- Four of these carry the sliding table of an air cylinder on the hard anodised roof of its tube, 6,000 a year in all.
- The roof is flat to 9.5 mm on both sides of the middle, and falls away at 11° beyond. The pads sit 13.2 mm from the middle and 32 mm before and behind the table's centre.
- At the pad's centre, the flat ceiling of its pocket is 3.72 mm above the roof.
- The pocket is milled to the pad's outline with 0.1 mm of play. The table's underside runs 1.5 mm above the roof, so the pocket is 1.5 mm deep on its inner side and 2.9 mm on its outer. There is room for 18 x 8 mm.
- Load: 157 N on the table, so 39 N each, and up to 90 N on each of two when a stop pitches the table.
- Travel 100 mm at up to 1 m/s, greased, in paper dust.
- The pads must stay in when the table is turned over, and must not go in the wrong way round.

Acetal slides well on hard anodising and moulds accurately, and at 6,000 a year a mould is natural. The pad is 16 × 7 mm, about 103 mm² of sole, so even 90 N gives only 0.9 MPa. Wear at full speed still has to be tested.

The sole slopes at 11° to match the roof, which makes the pad about 3 mm high on one side and 4.4 mm on the other. Put in backwards, it would ride on an edge. One end is therefore round and the other square, and the pocket doesn't accept it end for end. Upside down it does drop in, but the inner ribs then miss the pocket: it lies loose, stands up to 1.4 mm too high, and falls out when the table is turned over. So the chamfered face goes in first, and a pad that doesn't press in tight is upside down.

Four small ribs on the long sides stand 0.045 mm over the pocket's walls. They crush as the pad is pressed in, and hold it without glue. A 0.4 mm chamfer round the top leads it in, and the walls below have draft.

The model, in build123d:

```python
"""Slide bearing. Drawn for the slope that falls toward +y, with the stroke along x; the origin is in the middle of its top, which lies on the pocket's ceiling."""

from math import cos, radians, sin, tan
from build123d import *

EDGE = 0.4  # chamfer round the pad's top
DRAFT = 0.6
TUBE_H = 26
CROWN, ROOF = 9.5, 11  # half width of the flat crown; slope beside it
PAD_L = 16
PAD_W = 7
PAD_R = 1.5
PAD_Y = 13.2
PAD_TOP = 29
PAD_PLAY = 0.1
RIB_D, RIB_H, RIB_X, RIB_CRUSH = 1.2, 2, 3.5, 0.045  # crush ribs that keep them in their pockets
UP, DOWN = (Align.CENTER, Align.CENTER, Align.MIN), (Align.CENTER, Align.CENTER, Align.MAX)
SIDES = (1, -1)


def roof(y):
    """Height of the tube's top at y."""
    return TUBE_H - max(abs(y) - CROWN, 0) * tan(radians(ROOF))


def facing(point, way):
    return Plane(origin=point, z_dir=way)


def pad_outline(play):
    """One end is round and one square, so that a pad can't go into its pocket end for end, with its sole sloping the wrong way."""
    with BuildSketch() as outline:
        SlotOverall(PAD_L + 2 * play, PAD_W + 2 * play)
        RectangleRounded(PAD_L / 2 + play, PAD_W + 2 * play, PAD_R + play, align=(Align.MIN, Align.CENTER))
    return outline.sketch


y = PAD_W / 2 + PAD_PLAY + RIB_CRUSH - RIB_D / 2
with BuildPart() as pad:
    with BuildSketch(Plane.XY.offset(-EDGE)) as outline:
        add(pad_outline(0))
    extrude(amount=-2 * (PAD_TOP - roof(PAD_Y)), taper=2 * DRAFT)
    extrude(outline.sketch, EDGE, taper=45)
    split(bisect_by=facing((0, 0, roof(PAD_Y) - PAD_TOP), (0, sin(radians(ROOF)), cos(radians(ROOF)))))
    with Locations(*[(a * RIB_X, b * y, -EDGE) for a in SIDES for b in SIDES]):
        Cylinder(RIB_D / 2, RIB_H - EDGE, align=DOWN)
        Cone(RIB_D / 2, RIB_D / 2 - EDGE, EDGE * 0.75, align=UP)

result = pad.part
```
